We need the top fitting of a telescopic tripod leg, 120 a year. It joins the leg's two fixed tubes to the hinge under the tripod's head.

Take the fitting's lower face as datum, with its centre on the leg's axis. Two drawn aluminium tubes, 26 mm outside, come up from below, parallel to the axis and 40 mm either side of it. They are cut to suit and bonded. The hinge axis lies 55 mm above the datum and runs parallel to the line through both tubes. The hinge lug is 44 mm wide, with a 14 mm radius round an M8 bolt, 80 mm long, whose lock nut is 9.2 mm high. The leg must fold on it.

A slider, 116 × 36 mm in outline, runs up the tubes and stops on the lower face. In a gust the leg carries 455 N along its length. It works outdoors from -40 to +55 °C and should be light.

Two tubes and a hinge have to stay square to each other, so one solid piece holds both. It is milled from 6061-T6 bar and powder-coated, with the bonded seats and the hinge faces left bare.

The body is 35 mm high and follows the slider's 116 × 36 mm outline, so the slider meets it edge to edge. Each tube sits 28 mm deep in a 26.2 mm bore. At 455 N the bond sees 228 / (π × 26 × 28) = 0.1 MPa, so length here serves alignment.

Two ears, 11.9 mm thick, leave 44.2 mm for the lug. Together they are 68 mm wide; with the nut that makes 77.2 mm, which suits the 80 mm bolt. The hinge stands 20 mm above the body, so the lug's 14 mm radius turns with 6 mm to spare.

A blind 26 mm hole and a cross window, 48 × 13 mm, take weight out of the middle. The window leaves 2.9 mm to each tube's bore.

The part in CadQuery (millimetres):

```python
"""Leg yoke."""

import cadquery as cq

BOND = 0.1  # play between two machined faces that are bonded or slide
TUBE_SEAT = 0.2
LEAD = 0.3  # lead-in of milled bores
LEG_L = 885  # from the ball in the leg's foot to the hinge; S_SLIDER and S_YOKE count up the leg from that ball
HINGE_D, EAR_R, EAR_T, LUG_W = 8.1, 14, 11.9, 44
YOKE_W = LUG_W + 2 * BOND + 2 * EAR_T
TUBE_PITCH = 40
SIDE_D = 26
BLOCK_H = 35
BLOCK_T = 36
YOKE_BORE = 28
S_SLIDER = 795
S_YOKE = S_SLIDER + BLOCK_H

TUBE_SEATS = [(0, y) for y in (-TUBE_PITCH, TUBE_PITCH)]


def make_ear(y, hinge):
    return (
        cq.Workplane("XZ", origin=(0, y, 0))
        .moveTo(-EAR_R, BLOCK_H)
        .lineTo(-EAR_R, hinge)
        .threePointArc((0, hinge + EAR_R), (EAR_R, hinge))
        .lineTo(EAR_R, BLOCK_H)
        .close()
        .moveTo(0, hinge)
        .circle(HINGE_D / 2)
        .extrude(-EAR_T)
    )


def make_leg_yoke():
    hinge = LEG_L - S_YOKE
    base = cq.Workplane("XY")
    yoke = (
        base.slot2D(2 * TUBE_PITCH + BLOCK_T, BLOCK_T, 90)
        .extrude(BLOCK_H)
        .union(make_ear(-YOKE_W / 2, hinge))
        .union(make_ear(YOKE_W / 2 - EAR_T, hinge))
    )
    seats = base.pushPoints(TUBE_SEATS).circle((SIDE_D + TUBE_SEAT) / 2).extrude(YOKE_BORE, combine=False)
    yoke = (
        yoke.cut(seats)
        .faces("<Z")
        .edges("%CIRCLE")
        .edges(cq.selectors.RadiusNthSelector(0))
        .chamfer(LEAD)
    )
    yoke = yoke.cut(cq.Workplane("XY").circle(SIDE_D / 2).extrude(YOKE_BORE))
    window = cq.Workplane("YZ").center(0, 13).slot2D(48, 13).extrude(BLOCK_T / 2, both=True)
    return yoke.cut(window)


result = make_leg_yoke()
```
